Two of these, 144 mm apart, carry the turning upper body of a demonstration robot on top of its column. Heights count from the top of the column's rails, widths from the middle. Posts with inner faces at ±110 mm stand below, with M5 screw holes at −44 mm. The rails lie outside ±110 mm and bear screw heads 2.75 mm high and 9.5 mm across at ±120 mm. The drive's base plate, 160 mm wide, lies at +90 mm with M4 screws at ±60 mm. Side guards slope from ±128 mm at the foot to ±80 mm at the top, with M3 screws 12 and 86 mm up the slope. A cover takes M4 screws at ±44 mm, 76 mm up. One gable bears up to 340 N down and 240 N sideways. Two a year.

Nearly every neighbour screws into an edge of this part, and that sets its thickness. I cut it by laser from 9.53 mm 6061 plate: an M5 thread in the edge then has 2.3 mm of metal on each side. Drilling and tapping follow in a jig.

The lower part fits between the posts and is held by one M5 screw from each side. Small shoulders, 4 mm wide, rest on the rails and take the weight, so the screws needn't. Further out the lower edge rises by 3.5 mm to clear the rails' screw heads.

Above, the sides slope inward to the 160 mm base plate, which gives the side guards a straight edge to lie on.

The middle is cut out, saving about 0.4 kg on each gable. The sloping legs stay at least 28 mm wide, or 270 mm² each, which is ample for 340 N. A 28 mm beam remains under the base plate, and a 20 mm one joins the legs at the bottom, where the M5 threads are.

CAD program (FreeCAD, mm):

```python
"""Waist gable."""

import math

import FreeCAD as App
import Part
from FreeCAD import Vector

TRAY_T = 2.28
GABLE_T = 9.53
PITCH = {2.5: 0.45, 3: 0.5, 4: 0.7, 5: 0.8}
P20_SIZE, P30_SIZE = 20, 30
CORE_THREAD = 16
PLATFORM_TOP = 82
COLUMN_Y = 120
CASE_POST, BOX_POST, BAY_POST, UPPER_POST = 135, 115, 163, 222
TRAY_Z = PLATFORM_TOP + P30_SIZE
CASE_Z = TRAY_Z + TRAY_T
DECK_Z = CASE_Z + CASE_POST
BOX_Z = DECK_Z + TRAY_T
SHELF_Z = BOX_Z + BOX_POST + P20_SIZE
BAY_Z = SHELF_Z + TRAY_T
SLOPE_Z = BAY_Z + BAY_POST
SIDE_DROP = 22
UPPER_Z = SLOPE_Z - SIDE_DROP + P20_SIZE / 2
GABLE_Z = UPPER_Z + UPPER_POST + P20_SIZE
GABLE_SCREW_Z = UPPER_Z + 198
GABLE_H, GABLE_TOP_Y, GABLE_FOOT_Y, GABLE_RELIEF, GABLE_LEG = 90, 80, 128, 3.5, 56
WAIST_PLATE_SCREW_Y = 60
MESH_SCREWS = (12, 86)
GABLE_PANEL_SCREW = (44, GABLE_H - 14)
X, Y, Z = Vector(1, 0, 0), Vector(0, 1, 0), Vector(0, 0, 1)
SIDES = (-1, 1)


def polar(r, angle):
    return r * math.cos(math.radians(angle)), r * math.sin(math.radians(angle))


def mirrored(half):
    """A whole outline from its half on the +x side."""
    return half + [(-x, y) for x, y in half[::-1] if x]


def plate(points, radius=0):
    """An outline through the gable's thickness, its corners rounded."""
    corners = [Vector(x, y, -GABLE_T / 2) for x, y in points]
    solid = Part.Face(Part.makePolygon(corners + corners[:1])).extrude(Vector(0, 0, GABLE_T))
    if radius:
        solid = solid.makeFillet(radius, [e for e in solid.Edges if e.BoundBox.ZLength > GABLE_T / 2])
    return solid


def tapped(size, depth, place, out):
    """A blind thread at place; out points out of the metal."""
    drill, end = (size - PITCH[size]) / 2, depth + 3 * PITCH[size]
    into = out * -1
    thread = Part.makeCylinder(size / 2, depth, place, into)
    core = Part.makeCylinder(drill, end, place, into)
    tip = Part.makeCone(drill, 0, 0.6 * drill, place + into * end, into)
    return thread.multiFuse([core, tip]).removeSplitter()


GABLE_SLOPE = math.degrees(math.atan2(GABLE_FOOT_Y - GABLE_TOP_Y, GABLE_H - GABLE_RELIEF))

inner = COLUMN_Y - P20_SIZE / 2
gable = plate(mirrored([(inner, -GABLE_LEG), (inner, 0), (inner + 4, 0), (inner + 4, GABLE_RELIEF), (GABLE_FOOT_Y, GABLE_RELIEF), (GABLE_TOP_Y, GABLE_H)]))
gable = gable.cut(plate(mirrored([(86, 20 - GABLE_LEG), (86, 20), (56, GABLE_H - 28)]), 10))
for s in SIDES:
    gable = gable.cut(Part.makeCylinder(4 / 2, GABLE_T + 2, Vector(s * GABLE_PANEL_SCREW[0], GABLE_PANEL_SCREW[1], -GABLE_T / 2 - 1), Z))
    gable = gable.cut(tapped(5, CORE_THREAD, Vector(s * inner, GABLE_SCREW_Z - GABLE_Z, 0), X * s))
    gable = gable.cut(tapped(4, 10, Vector(s * WAIST_PLATE_SCREW_Y, GABLE_H, 0), Y))
    up, out = Vector(*polar(1, 90 + s * GABLE_SLOPE), 0), Vector(*polar(s, s * GABLE_SLOPE), 0)
    for d in MESH_SCREWS:
        gable = gable.cut(tapped(3, 6, Vector(s * GABLE_FOOT_Y, GABLE_RELIEF, 0) + up * d, out))

result = gable
Part.show(result)
```
